Stick antennas on a small drone break where they leave the canopy. Each needs a flexible support that also fixes it in place.

- The canopy ends in a horn with a mouth 7.8 mm across and a 5 mm bore, 6 mm long. Behind the bore the room opens to 6.2 mm.
- The antenna is a 3 mm rod, 30 mm long, that stands 22 mm out of the mouth and reaches 8 mm inside it, on the bore's axis. It is pushed through from inside, tip first, because its lead and plug hang on the other end.
- Fitted by hand, without glue. Once the antenna is in, neither may come out in flight or in a crash.
- Nothing that screens 5.8 GHz.
- 6,000 a year, outdoors.

TPU bends with the antenna, lets radio through and can snap into the horn. A 5 mm spigot fills the 6 mm long bore, and behind it a barb of 6 mm diameter catches. While the sleeve is empty, the barb can squeeze inward through the bore. With the 3 mm antenna inside its 3.35 mm hole, only 0.35 mm is left across, and the barb would need 1 mm. So the antenna locks the sleeve.

The antenna has to slide in from behind, so only the last 2 mm at the tip grip it, at 2.8 mm. The rest of the hole widens from 3.05 to 3.35 mm, which also helps the mould's core pin out.

Outside, the sleeve covers 12.3 mm of the rod and tapers from 7.4 to 6.2 mm, so it grows more flexible toward the tip. It is six-sided with rounded corners. The mould parts along the axis, so the barb is no undercut.

The model, in CadQuery:

```python
"""Antenna sleeve. z = 0 is the shoulder that meets the horn."""

import math
import cadquery as cq

SOFT_GRIP = 0.2
HORN_BORE = 5
SLEEVE_L = 12.3
SLEEVE_D = 7.4
SLEEVE_TIP_D = 6.2
SPIGOT_L = 6
ANTENNA_D = 3
BARB_D, BARB_L = 6, 2  # behind the horn's collar, where the antenna keeps it from folding in
SLEEVE_LIP, SLEEVE_BORE = 2, (3.05, 3.35)  # only the lip at the tip grips the antenna; behind it the bore is clear and widens


def rounded_hexagon(corner_radius):
    """A hexagon with a corner on +x, its corners rounded."""
    points = [
        (corner_radius * math.cos(math.radians(60 * k)), corner_radius * math.sin(math.radians(60 * k)))
        for k in range(6)
    ]
    return cq.Sketch().polygon(points + points[:1]).vertices().fillet(2).reset()


def sleeve_bore():
    lip, (narrow, wide) = (ANTENNA_D - SOFT_GRIP) / 2, SLEEVE_BORE
    return (
        cq.Workplane("XZ")
        .polyline([
            (0, -SPIGOT_L - BARB_L),
            (wide / 2, -SPIGOT_L - BARB_L),
            (narrow / 2, SLEEVE_L - SLEEVE_LIP - 0.5),
            (lip, SLEEVE_L - SLEEVE_LIP),
            (lip, SLEEVE_L),
            (0, SLEEVE_L),
        ])
        .close()
        .revolve(360, (0, 0, 0), (0, 1, 0))
    )


bore = sleeve_bore()
spigot = (
    cq.Workplane("XZ")
    .polyline([
        (0, 0),
        (0, -SPIGOT_L - BARB_L),
        (HORN_BORE / 2 - 0.1, -SPIGOT_L - BARB_L),
        (BARB_D / 2, -SPIGOT_L),
        (HORN_BORE / 2, -SPIGOT_L),
        (HORN_BORE / 2, 0),
    ])
    .close()
    .revolve(360, (0, 0, 0), (0, 1, 0))
)
sleeve = (
    cq.Workplane("XY")
    .placeSketch(
        rounded_hexagon(SLEEVE_D / 2 + 0.3),
        rounded_hexagon(SLEEVE_TIP_D / 2 + 0.3).moved(cq.Location(cq.Vector(0, 0, SLEEVE_L))),
    )
    .loft(ruled=True)
    .union(spigot)
    .cut(bore)
)

result = sleeve
```
